- Seals the joint between the lower and upper shells of a bait boat, round an open well that gets wet. The dry side holds electronics.
- Datum: the well's centre, x across and y forward.
- Lower shell: a kerb 1.5 high, outline 122.6 x 256.6 with corners of radius 10.3. The seal lies outside it.
- Upper shell: a flat wall end, from 60.5 to 63.9 either side of the centre line, and much the same at the ends.
- Eight screws pass through pegs 5.8 in diameter, at (±41, -135), (±67.5, -43), (±67.5, 47) and (±38, 134.5). Water can come up the screw holes.
- The pegs hold the closed gap at 2 mm.
- Each peg stands on a boss 10.1 across. A boss of the upper shell, 8.4 across and level with the wall end, comes down on it.
- The shells are thin plastic and must not bow between screws.
- Fresh water, 0 to 40 °C. Dealers reopen the joint.
- Quantity: 4,000 a year.

Thin shells can't press a hard seal evenly, so I choose closed-cell silicone sponge. At 3 mm free it is squeezed by a third in the 2 mm gap.

The strip is 3.15 wide and follows the kerb with 0.05 of clearance, so the kerb locates it. At least 2.3 mm of that width lies under the upper wall.

The screw holes are a second way in for water. Each therefore gets an eye, 12 mm across and joined to the strip, with a 5.9 hole that slips over the peg. The eyes also hold the limp ring in place while the upper shell comes down.

The whole outline is flat, so a steel-rule die cuts it in one stroke, without a joint in the ring.

The part in FreeCAD (millimetres):

```python
"""Well gasket. y counts forward from the boat's stern, so the well's centre lies at y = 293."""

import math

import FreeCAD as App
import Part
from FreeCAD import Vector

GASKET = 3
PEG = 5.8
EYE = 12
WELL_HALF = 62
WELL_Y0 = 164
WELL_Y1 = 422
WELL_R = 11
WELL_SCREWS = [(s * x, y) for s in (1, -1) for x, y in ((41, 158), (67.5, 250), (67.5, 340), (38, 427.5))]
WELL_KERB = (-0.7, -1.7)  # the well's gasket lies round it


def bores(spots, d, z0, z1):
    cylinders = []
    for x, y in spots:
        bore = Part.makeCylinder(d / 2, z1 - z0, Vector(x, y, z0))
        # turn the seam towards the well's centre, where the frame swallows it
        turn = math.degrees(math.atan2((WELL_Y0 + WELL_Y1) / 2 - y, -x))
        bore.rotate(Vector(x, y, z0), Vector(0, 0, 1), turn)
        cylinders.append(bore)
    return cylinders


def well_plate(grow):
    plate = Part.makeBox(
        2 * (WELL_HALF + grow),
        WELL_Y1 - WELL_Y0 + 2 * grow,
        GASKET,
        Vector(-WELL_HALF - grow, WELL_Y0 - grow, 0),
    )
    corners = [e for e in plate.Edges if e.BoundBox.ZLength > GASKET / 2]
    return plate.makeFillet(WELL_R + grow, corners)


outside = well_plate(WELL_KERB[0] + 3.2)
inside = well_plate(WELL_KERB[0] + 0.05)
spots = WELL_SCREWS

gasket = outside.cut(inside)
gasket = gasket.multiFuse(bores(spots, EYE, 0, GASKET)).removeSplitter()
gasket = gasket.cut(Part.makeCompound(bores(spots, PEG + 0.1, 0, GASKET)))

result = gasket
Part.show(result)
```
